A rubber suction cup hangs below a robot's plate, and this part joins the two and carries the air. The plate is up to 6 mm thick with a 12.5 mm hole, held between two M12 × 1 nuts, each 4 mm thick and tightened to 7 N·m at most. From above comes a 6 × 4 mm tube, held by a bought push-in cartridge that needs a seat of 8.8 mm diameter and 6 mm depth; its tapered nose reaches 6.7 mm down. A 5.5 × 1.5 O-ring below the nose seals the tube. The cup's neck has a free bore of 8 mm over 2 mm from its flat, 14 mm wide top, then 10 mm over 1.5 mm. It must go on by hand and seal without glue. The cup pulls with up to 17 N. Yearly need: 5,000.

The cartridge decides the strength. Its seat leaves about 1 mm under the root of the M12 thread, or 30 mm². A nut at 7 N·m pulls with about 2,900 N, so the stress is about 107 MPa with the twist added. Aluminium 6061-T6 takes that; a moulded plastic would creep.

The stem is 20.5 mm long. Its usable thread of 15.85 mm holds two nuts and a plate of up to 7.85 mm. Below the seat the bore narrows to 8.4 mm, where the tube squeezes the O-ring by 20%, and then to a 6.2 mm socket. The tube stops where this runs down to the 4 mm air bore.

At the other end a groove of 8.6 mm stretches the cup's neck by 7.5%, and at 1.7 mm long it squeezes the neck as well. A rounded bead of 10.6 mm keeps it on, with a margin over 17 N that has to be tested, and a cone from 7.5 mm leads in. The thin flange has two flats, 14 mm apart, to hold against the nuts. All of it is turned from bar in two set-ups, except for the milled flats.

CAD program (build123d, mm):

```python
"""Adapter 20."""

from collections import namedtuple
from math import radians, tan
from build123d import *

Neck = namedtuple("Neck", "bore length bead_bore bead_length roof stretch tip spigot")
NECKS = {
    15: Neck(6.7, 2, 8.5, 2.7, None, 0.5, 6.5, 4.5),
    20: Neck(8, 2, 10, 1.5, 1.8, 0.6, 7.5, 5),
    30: Neck(14, 2.5, 17.5, 1.3, 1.4, 0.8, 13.5, 7),
    40: Neck(21, 3.5, 27, 1.3, 1.8, 1.2, 20.5, 10),
    46: Neck(27, 3.5, 33, 1.3, 1.8, 1.4, 26.5, 10),
}
NECK_SQUEEZE = 0.3  # the groove is this much shorter than the neck (9 to 15%), which seals on both faces
BEAD_LAND = 1
BEAD_R = 0.4
Adapter = namedtuple("Adapter", "thread pitch length relief_d relief body flats height edge bore")
ADAPTERS = {
    15: Adapter(10, 1, 10, 8.5, 2, 16, 14, 8, 0.3, 5),
    20: Adapter(12, 1, 20.5, 10.5, 4, 15, 14, 3, 0.3, 4),
    30: Adapter(16, 1.5, 13, 13.8, 2.5, 24, 21, 10.5, 0.4, 11),
    40: Adapter(14, 1, 25.5, 12.5, 5, 34, 30, 3, 0.5, 4),
    46: Adapter(30, 1.5, 12.5, 27.8, 2.5, 42, 38, 16.5, 0.5, 22),
}
BULKHEAD = (20, 40)
THREAD_LEAD = 0.65  # chamfer at a thread's start, in pitches
EDGE_BREAK, ROOT_R = 0.2, 0.4
INLETS = {40: (18.5, 7)}  # diameter and depth of the drilled hollow in a wide spigot
SOCKET_D, SOCKET_DEPTH, SOCKET_LEAD = 6.2, 15, 0.8
CARTRIDGE_BORE, CARTRIDGE_DEPTH = 8.8, 6  # H7 and free of anodising; it leaves 0.95 under the root of the M12 thread
SEAL_BORE, SEAL_ROOM = 8.4, 2.2  # the tube squeezes the O-ring radially by 20%, and it fills two thirds of this room
BORE_LEAD, LEAD_ANGLE = 0.4, 20
DRILL_POINT = 118
GUIDE_DEPTH = 6.7
SEAL_DEPTH = GUIDE_DEPTH + SEAL_ROOM
LEAD_SLOPE = tan(radians(LEAD_ANGLE))


def drill_point(diameter):
    return diameter / 2 / tan(radians(DRILL_POINT / 2))


def fitting_bore():
    """Radius and depth of each corner of a stem's bore: cartridge seat, O-ring seat and the mouth of the tube's socket."""
    seat, seal, socket = CARTRIDGE_BORE / 2, SEAL_BORE / 2, SOCKET_D / 2
    return [(seat + BORE_LEAD * LEAD_SLOPE, 0), (seat, BORE_LEAD), (seat, CARTRIDGE_DEPTH),
            (seal, CARTRIDGE_DEPTH + (seat - seal) / LEAD_SLOPE), (seal, SEAL_DEPTH),
            (socket + SOCKET_LEAD * LEAD_SLOPE, SEAL_DEPTH), (socket, SEAL_DEPTH + SOCKET_LEAD)]


def air_way(size):
    """Half section of an adapter's bore, from the port down to the spigot's tip."""
    a, tip = ADAPTERS[size], -NECKS[size].spigot
    end, r = a.height + a.length, a.bore / 2
    if size in BULKHEAD:
        port = [*fitting_bore(), (SOCKET_D / 2, SOCKET_DEPTH), (r, SOCKET_DEPTH + drill_point(SOCKET_D - a.bore))]
    else:
        port = [(r + EDGE_BREAK, 0), (r, EDGE_BREAK)]
    mouth, hollow = INLETS.get(size, (a.bore, 0))
    inlet = [(mouth / 2 + EDGE_BREAK, 0), (mouth / 2, EDGE_BREAK)]
    if hollow:
        inlet += [(mouth / 2, hollow), (r, hollow + drill_point(mouth - a.bore))]
    return [(x, end - depth) for x, depth in port] + [(x, tip + depth) for x, depth in reversed(inlet)]


size = 20

a, n = ADAPTERS[size], NECKS[size]
end, lead = a.height + a.length, THREAD_LEAD * a.pitch
groove, bead = (n.bore + n.stretch) / 2, (n.bead_bore + n.stretch) / 2
run_out = a.height + a.relief
with BuildPart() as part:
    with BuildSketch():  # body or flange
        Circle(a.body / 2)
    extrude(amount=a.height)
    chamfer(part.edges().sort_by(Axis.Z)[-1], a.edge)
    chamfer(part.edges().sort_by(Axis.Z)[0], EDGE_BREAK)
    with BuildSketch():  # two spanner flats
        Rectangle(2 * a.body, a.flats)
    extrude(amount=a.height, mode=Mode.INTERSECT)
    with BuildSketch(Plane.XZ):  # thread and its relief
        Polygon((0, a.height), (a.relief_d / 2, a.height), (a.relief_d / 2, run_out - (a.thread - a.relief_d) / 2),
                (a.thread / 2, run_out), (a.thread / 2, end - lead), (a.thread / 2 - lead, end), (0, end), align=None)
    revolve(axis=Axis.Z)
    fillet(part.edges().sort_by_distance((0, a.relief_d / 2, a.height))[0], ROOT_R)
    with BuildSketch(Plane.XZ) as spigot:  # groove, rounded bead and lead-in cone
        Polygon((0, -n.spigot), (n.tip / 2, -n.spigot), (bead, -n.length - BEAD_LAND), (bead, NECK_SQUEEZE - n.length),
                (groove, NECK_SQUEEZE - n.length), (groove, 0), (0, 0), align=None)
        fillet(spigot.vertices().group_by(Axis.X)[-1], BEAD_R)
    revolve(axis=Axis.Z)
    with BuildSketch(Plane.XZ):
        Polygon((0, end), (0, -n.spigot), *reversed(air_way(size)), align=None)
    revolve(axis=Axis.Z, mode=Mode.SUBTRACT)

result = part.part
```
